One belt turns a robot's forearm, and this is its driven wheel. The belt is HTD 5M, 9 mm wide; the motor's wheel has 22 teeth, and we want a reduction of 32:22. Your wheel sits on a hollow 30 mm shaft against a spacer ring 34 mm across. From that ring's face, the shaft runs on for 16.5 mm. A key, 3 mm wide and 1.2 mm proud, lies from 0.5 to 10.5 mm, and the belt runs from 2 to 11 mm. The motor's wheel already guides the belt's outer edge. Peak torque is 5.5 Nm either way, at up to 2,080 rpm. The wheel turns in a 60 mm round recess in a casting. It must come off on site. 1,000 a year.

The ratio asks for 32 teeth, which makes the toothed part 49.8 mm across. One rim is enough, as the other wheel guides the far edge of the belt. It stands on the spacer's side, 1.5 mm thick and 55 mm across, and so clears the recess by 2.5 mm all round. The toothed part is 10 mm wide for the 9 mm belt. As plain slots, its grooves would have sharp corners at the mouth, which would wear the belt's teeth. HTD wheels have these rounded by about 0.4 mm; here it is 0.35 mm, as the groove's flank is straight for only 0.4 mm and a full 0.4 mm rounding would run past it. The set screw's hole cuts into two of these corners, and its edge is deburred there.

The shaft is hollow, so the wheel drives through the shallow key and not through a flat. The key has 7 mm of straight flank, but the set screw's 4 mm hole cuts 2.6 mm out of the keyway's walls. That leaves 5.5/0.015 = 370 N on about 4.4 × 1.2 mm, or 70 MPa. Aluminium 6061-T6 takes that easily, and turns and mills quickly. 

An M4 set screw presses on the key and stops the wheel from sliding. It enters through the bottom of a tooth groove, and a 6 mm long screw ends about half a millimetre below it, clear of the belt. With the screw loosened, the wheel pulls straight off.

The part in build123d (millimetres):

```python
"""Roll pulley. z = 0 is the toothed side of the rim: the spacer's face lies at z = -1.5, and the shaft runs on toward +z."""

import math
from collections import namedtuple
from build123d import *

RIGHT = (1, 0, 0)
STOCK = 3  # machining allowance on castings
LEAD = 0.5  # lead-in chamfer
SLIP = 0.04  # clearance, added to the bore
PITCH = {3: 0.5, 4: 0.7, 5: 0.8, 6: 1, 8: 1.25, 10: 1.5, 12: 1.5, 25: 1.5}
RING_LEAD = 2
RING_LEAD_ANGLE = 30
Facing = namedtuple("Facing", "on size inner height", defaults=(0, STOCK + 1))  # size: a diameter, or width and height
Bore = namedtuple("Bore", "on d depth cored start fit funnel", defaults=(0, True, False))
Holes = namedtuple("Holes", "on points kind d depth through sink passage", defaults=(False, None, 0))  # kind: drill, ream, tap or spot; passage: how deep the tap drill goes on
Round = namedtuple("Round", "start outside inside flare nose", defaults=(LEAD, None))
FACING_CORNER = 10


def face(origin, out):
    """A face's plane. Its x is the piece's x; on faces that look left or right its y is up."""
    return Plane(origin, x_dir=(0, out[0], 0) if out[0] else RIGHT, z_dir=out)


def spots(on, points, lift=0):
    return [on.location * Pos(x, y, lift) for x, y in points]


Motor = namedtuple("Motor", "frame flange stator brake length cap pilot pilot_high pcd screw shaft shaft_long")
MOTOR_110 = Motor(110, 12, 118, 162, 208, 74, 95, 5, 130, 8, 19, 55)
Key = namedtuple("Key", "shaft wide proud")  # DIN 6885
MOTOR_KEY, ROLL_KEY, KEY_PLAY = Key(MOTOR_110.shaft, 6, 2.5), Key(30, 3, 1.2), 0.3
SLIM_BEARING = (ROLL_KEY.shaft, 42, 7)
BELT_PITCH = 5
PITCH_LINE = 0.57
Pulley = namedtuple("Pulley", "teeth bore key", defaults=(None,))  # without a key, its set screw bears on a flat
ROLL_PULLEY = Pulley(32, SLIM_BEARING[0] + SLIP, ROLL_KEY)
PULLEY_WIDE, PULLEY_RIM, PULLEY_GROOVE, PULLEY_GROOVE_DEEP = 10, 1.5, 3.3, 2.1
PULLEY_TIP = 0.35  # rounds the corners at each groove's mouth, to spare the belt; the straight flank has room for little more


def polygon(on, points):
    """A sketch through (x, y) corners; a third number rounds that corner."""
    with BuildSketch(on) as drawn:
        Polygon(*[p[:2] for p in points], align=None)
        for x, y, radius in (p for p in points if len(p) == 3):
            fillet(drawn.vertices().sort_by_distance((x, y, 0))[0], radius)
    return drawn.sketch


def oblong(on, width, height, radius=0, at=((0, 0),)):
    with BuildSketch(on) as drawn, Locations(*at):
        RectangleRounded(width, height, radius) if radius else Rectangle(width, height)
    return drawn.sketch


def upright(on):
    """The plane of a profile that is revolved about on's z."""
    return Plane(on.origin, x_dir=on.x_dir, z_dir=-on.y_dir)


def turned(profile, on=Plane.XY, mode=Mode.ADD):
    revolve(polygon(upright(on), profile), Axis(on.origin, on.z_dir), mode=mode)


def contour(start, steps, way, lead=LEAD):
    """The (radius, z) line of a stepped shaft (way 1) or bore (way -1), with a chamfer on each proud corner."""
    line, z = [], start
    for k, (d, end) in enumerate(steps):
        before, after = ((d - steps[j][0]) * way if 0 <= j < len(steps) else math.inf for j in (k - 1, k + 1))
        line += [(d / 2 - way * lead, z), (d / 2, z + lead)] if d and before > 3 * lead else [(d / 2, z)]
        line += [(d / 2, end - lead), (d / 2 - way * lead, end)] if d and after > 3 * lead else [(d / 2, end)]
        z = end
    return line


def outer_contour(sizes):
    line, (d, end) = contour(sizes.start, sizes.outside, 1), sizes.outside[-1]
    return [*line[:-2], (d / 2, end - sizes.nose[1]), (sizes.nose[0] / 2, end)] if sizes.nose else line


def stepped(sizes, on=Plane.XY):
    bore = contour(sizes.start, sizes.inside, -1, sizes.flare) or [(0, sizes.start), (0, sizes.outside[-1][1])]
    turned(outer_contour(sizes) + bore[::-1], on)


def pilot_drill(holes):
    """The drill that goes first, and how deep its full diameter goes."""
    if holes.kind == "tap":
        return round(holes.d - PITCH[holes.d] + 0.01, 1), holes.passage or holes.depth + (2.5 if holes.through else 3) * PITCH[holes.d]
    if holes.kind == "ream":
        return holes.d - 0.2, holes.depth + 1
    return holes.d, holes.depth + 0.5 * holes.through


def hole_profile(holes):
    d, deep = pilot_drill(holes)
    sink_d, sink_deep = holes.sink or (holes.d, 0)
    line = [(0, 1), (sink_d / 2, 1)] + ([(sink_d / 2, -sink_deep), (holes.d / 2, -sink_deep)] if holes.sink else [])
    if d != holes.d:
        full = deep - 0.25 if holes.through else holes.depth
        line += [(holes.d / 2, -full), (d / 2, -full)]
    return line + [(d / 2, -deep), (0, -deep - (holes.kind != "spot") * d / 2 * math.tan(math.radians(20)))]


def cutter_path(cut):
    """The solids that one machined feature takes away."""
    if isinstance(cut, Holes):
        profile, places = hole_profile(cut), spots(cut.on, cut.points)
    elif isinstance(cut, Bore):
        r, top = cut.d / 2, -cut.start
        deep, slope = (RING_LEAD, math.tan(math.radians(RING_LEAD_ANGLE))) if cut.funnel else (LEAD, 1)
        mouth = [(r, top - deep), (r + (deep + 0.2) * slope, top + 0.2)] if cut.fit else [(r, top + 0.2)]
        profile, places = [(0, -cut.depth), (r, -cut.depth), *mouth, (0, top + 0.2)], [cut.on.location]
    elif isinstance(cut.size, tuple):
        return [extrude(oblong(cut.on, *cut.size, FACING_CORNER), cut.height, mode=Mode.PRIVATE)]
    else:  # a negative inner diameter is a boss that stays
        boss, r = max(-cut.inner, 0) / 2, cut.size / 2
        profile, places = [(boss, 0), (r, 0), (r, cut.height), (boss, cut.height)], [cut.on.location]
    tool = revolve(polygon(Plane.XZ, profile), Axis.Z, mode=Mode.PRIVATE)
    return [place * tool for place in places]


def machine(cuts):
    """Takes faces, then bores, then holes out of the piece that is being built."""
    for kind in (Facing, Bore, Holes):
        if tools := [tool for cut in cuts if isinstance(cut, kind) for tool in cutter_path(cut)]:
            add(tools, mode=Mode.SUBTRACT)


def keyway(start, end, mode=Mode.SUBTRACT, play=KEY_PLAY, key=MOTOR_KEY):
    reach = key.shaft / 2 + key.proud + play
    extrude(oblong(Plane.XY.offset(start), reach, key.wide, 0, [(reach / 2, 0)]), end - start, mode=mode)


def pulley_radius(sizes):
    return round(sizes.teeth * BELT_PITCH / (2 * math.pi) - PITCH_LINE, 2)


def pulley_blank(sizes):
    return Round(-PULLEY_RIM, [(round(2 * pulley_radius(sizes)) + 5, 0), (2 * pulley_radius(sizes), PULLEY_WIDE)], [(sizes.bore, PULLEY_WIDE)])


def pulley_hole(sizes):
    return Holes(face((pulley_radius(sizes), 0, PULLEY_WIDE / 2), RIGHT), [(0, 0)], "tap", 4, pulley_radius(sizes) - sizes.bore / 2, True)


sizes = ROLL_PULLEY

with BuildPart() as piece:
    stepped(pulley_blank(sizes))
    with BuildSketch(), PolarLocations(pulley_radius(sizes) - PULLEY_GROOVE_DEEP + 4, sizes.teeth):
        SlotOverall(8, PULLEY_GROOVE)
    extrude(amount=PULLEY_WIDE, mode=Mode.SUBTRACT)
    mouths = [edge for edge in piece.edges().filter_by(Axis.Z) if abs(math.hypot((edge @ 0).X, (edge @ 0).Y) - pulley_radius(sizes)) < 0.01]
    fillet(mouths, PULLEY_TIP)  # before the set screw's hole cuts into two of them
    if sizes.key:
        keyway(-PULLEY_RIM, PULLEY_WIDE, key=sizes.key)
    machine([pulley_hole(sizes)])

result = piece.part
```
